Two batteries ride in the middle of our tracked robot, one behind the other. Each is 258 mm wide, 166 long and 206 high and weighs 23 kg. I need the tray that they stand in, 20 a year.

A steel tube 40 mm wide and 30 high is welded to the middle of the tray's front, with the undersides flush. A 25 mm square cross tube is welded under the floor, centred 219 mm behind the front face. Nothing supports the tray further back. The gear housings leave 272 mm of width. Two 25 mm straps pass round batteries and tray and hold them down, so the tray has only to locate the batteries and carry them through 3 g bumps. Rain falls straight in and must get out.

One laser-cut blank with four folded sides does this without welded corners. I use 2.5 mm S235, 267 × 344 mm outside. Inside that leaves 4 mm over the batteries' width and 7 mm over their combined length, and outside it stays clear of the housings.

The sides are 24 mm high. They locate the batteries and stiffen the floor where it hangs 125 mm past the cross tube's middle. At 3 g that overhang carries about 490 N, giving 31 N m, and the folded section sees roughly 36 MPa.

Each side stops 6 mm short of the corner. The bends do not run into each other, and the rain that runs down round the batteries leaves at the corners. The four 10 mm drain holes in the floor lie under the batteries, which cover them, so they pass only the water that creeps beneath. The tray is powder-coated after it is welded to its supports.

The part in FreeCAD (millimetres):

```python
"""Battery tray. The origin is the middle of the underside; y runs rearward, so the front face is at y = -172."""

import FreeCAD as App
import Part
from FreeCAD import Vector

TRAY = (267, 344, 24)
TRAY_T = 2.5

width, length, height = TRAY
edge = 2 * TRAY_T


def rounded_block(span, depth, z, radius):
    """Block along y with its underside at z and its two long bottom edges rounded."""
    block = Part.makeBox(span, depth, height, Vector(-span / 2, -depth / 2, z))
    bottom = [e for e in block.Edges
              if abs(e.CenterOfMass.z - z) < 0.01 and abs(e.CenterOfMass.x) > 1]
    return block.makeFillet(radius, bottom)


channels = []
for angle, span, run in ((0, width, length), (90, length, width)):
    depth = 2 * (run / 2 - edge - 1)
    channel = rounded_block(span, depth, 0, edge)
    channel = channel.cut(rounded_block(span - edge, depth, TRAY_T, TRAY_T))
    channels.append(channel.rotated(Vector(0, 0, 0), Vector(0, 0, 1), angle))
part = channels[0].fuse(channels[1]).removeSplitter()

for x in (-width / 4, width / 4):
    for y in (-length / 4, length / 4):
        part = part.cut(Part.makeCylinder(5, height, Vector(x, y, -height / 2)))  # drains

result = part
Part.show(result)
```
